A loop of steel tube, 25 x 2 mm, runs round the column of a 215 kg mobile stand and is its push handle. We need the piece that joins the two tube ends and fixes the loop to the column.

Take the column axis as datum, at the height of the tube ends. The ends face each other at x = -28 and +28, on a line 72.5 mm in front of the axis. The loop leans 8 degrees about that line. The column wears a collar of 130 mm diameter with a flat seat 59 mm in front of the axis. The seat is 54.6 mm wide and lies in a recess 30.6 mm high that is open at both ends. Behind it the column has two M8 threads at x = -13 and +13.

Somebody may lean on the far bar with 300 N, 470 mm behind the seat. Hands and cloths pass over the piece. Quantity: 500 a year.

Leaning on the bar makes 300 N x 0.47 m = 141 N m, and the seat is the only place to take it. The block therefore has a flat back and nearly fills the recess's height: 30 mm high, with 0.3 mm free above and below. It tips about its upper edge, 15 mm from the screws, so each M8 sees 4.7 kN, about 130 MPa.

It is 56 mm long, to fill the gap between the tube ends, and 27 mm deep, so that its middle lies on the tube's line. The end faces leave a ledge of 1 to 2.5 mm round the tube for the weld. The tube is round, so the loop can lean while the block stays square to the column.

S235 welds well. Flat bar is not stocked in 27 x 30 mm, so the block is sawn from bright square bar of 30 mm, which keeps within the recess, and its back is milled to bring the depth to 27 mm. Then it needs only drilling and counterboring, and tumbling to take the sharp edges off for the hand. The counterbores are 6 mm deep and sink the button heads below the surface.

The model, in OpenSCAD:

```openscad
// Handle block. The origin is on the column's axis at the floor, 917 below the tube ends; z is up and the front is toward -y.

$fn = 96;
eps = 0.01;

CLEARANCE = 9;      // M8
BUTTON_HEAD = 14;   // M8

HANDLE_AT = [0, -72.5, 917];
HANDLE_BLOCK = [56, 27, 30];  // welded in between the tube's ends; its flat back takes the handle's moment
HANDLE_SEAT = HANDLE_AT[1] + HANDLE_BLOCK[1] / 2;
HANDLE_GRIP = 21;   // what the screws clamp
HANDLE_SCREWS = [for (x = [-13, 13]) [x, HANDLE_SEAT - HANDLE_GRIP, HANDLE_AT[2]]];  // where the heads bear

// Clearance hole below the head's seat at z = 0, with a counterbore as deep as sunk above it.
module clear(grip, sunk) {
    translate([0, 0, -grip - 0.5])
        cylinder(d = CLEARANCE, h = grip + 0.5 + eps);
    cylinder(d = ceil(BUTTON_HEAD + 0.4), h = sunk + eps);
}

difference() {
    translate(HANDLE_AT)
        cube(HANDLE_BLOCK, center = true);
    for (seat = HANDLE_SCREWS)
        translate(seat)
            rotate([90, 0, 0])
                clear(HANDLE_GRIP, HANDLE_BLOCK[1] - HANDLE_GRIP);
}
```
